Two 25 x 52 x 15 mm ball bearings share one 52 mm bore in a cart's bearing housing, and their outer rings must be kept 19 mm apart. A shoulder with a 46 mm bore backs the far bearing and a circlip holds the near one, so side thrust from the wheel, up to 1,500 N, passes through this part. A sleeve of 32 mm outside diameter turns with the axle inside it and holds the inner rings, which are clamped on the axle, 19 mm apart too. The bearings' seals and inner rings must not be touched. The part is slid in by hand between the two bearings, 60 times a year.

Only the outer rings may be loaded, which makes this a plain ring, turned from S235 tube and blackened.

Its length of 19 mm sets the outer rings' spacing, so the two end faces are the ones that matter. They are faced to suit the sleeve: never longer than it, or the clamped inner rings would press the balls sideways, and at most 0.05 mm shorter. The outside is 51.8 mm: 0.2 mm under the bore, so it slides in by hand and leaves the centring to the bearings. The 46 mm bore matches the shoulder, so the far bearing's outer ring is held on both faces down to about the same diameter, and 7 mm stays free round the turning sleeve.

The stress is small: at the end faces, where the broken edges and the bearings' own corners, rounded by 1 mm, leave contact from 46.8 to 50 mm, 1,500 N over π/4 x (50² - 46.8²) = 243 mm² is 6.2 MPa, so mild steel is enough. All four edges are broken by 0.4 mm, to keep burrs off the faces and out of the bore.

The part in FreeCAD (millimetres):

```python
"""Outer spacer."""

import FreeCAD as App
import Part
from FreeCAD import Vector

BEARING_W = 15
BEARING_AT = (225, 259)
HOUSING_LIP = 46
OUTER_SPACER_D = 51.8
SPACER_L = BEARING_AT[1] - BEARING_AT[0] - BEARING_W
d = OUTER_SPACER_D
bore = HOUSING_LIP
length = SPACER_L
edge = 0.4

part = Part.makeCylinder(d / 2, length)
part = part.cut(Part.makeCylinder(bore / 2, length + 2, Vector(0, 0, -1)))
part = part.makeChamfer(edge, [e for e in part.Edges if isinstance(e.Curve, Part.Circle)])

result = part
Part.show(result)
```
